A folded aluminium tray wall, 3 mm thick, has to carry a pivot bush, and it's too thin to hold one. Design the piece that gives the bush its seat.

Take the pivot axis as datum. The wall has a 27 mm hole on the axis. Its flat part reaches 19.05 mm above the axis and 24 mm below, and the nearest grommet's lip begins 23.5 mm to one side. The bush has a 25 mm press-fit body, 9 mm long, and a 30 mm flange that must bear 6.35 mm off the wall's face. It goes in from that side. Radial load is 1.2 kN in the worst bump. A second bush sits in the side rail about 230 mm away, and a single shaft runs through both, so the seats must line up in the finished frame. Figure on 80 a year.

A square of 6.35 mm 6061-T6 plate, laser cut and welded to the wall, puts the flange at its distance with no facing cut. The bush gets a seat twice as long as the wall would give: 1,200/(25 × 5.85) = 8 MPa behind the chamfer.

The square is 38 mm, the most that the wall's top edge allows. It leaves 6.5 mm round the 25 mm bore, covers the bush's flange, and keeps 4.5 mm from the grommet for the weld. The corners have a 6 mm radius, so the bead runs round without a stop.

Alignment decides the order of work. The laser cuts only a small hole. After welding, a jig held in the rail's seats guides a drill and then a reamer to 25 mm H7, so heat can't spoil the line. A 0.5 mm chamfer on the entry side starts the bush.

CAD program (build123d, mm):

```python
"""Pivot plate. z = 0 is the face that the bush goes in from."""

from build123d import *

PLATE = 6.35
EDGE = 0.5
BUSH_NOSE_D = 25
PIVOT_PLATE, PIVOT_PLATE_R = 38, 6  # welded to the inner wall, then reamed in line with the rail's seats

with BuildPart() as plate:
    with BuildSketch():
        RectangleRounded(PIVOT_PLATE, PIVOT_PLATE, PIVOT_PLATE_R)
        Circle(BUSH_NOSE_D / 2, mode=Mode.SUBTRACT)
    extrude(amount=PLATE)
    chamfer(plate.faces().sort_by(Axis.Z)[0].inner_wires()[0].edges(), EDGE)

result = plate.part
```
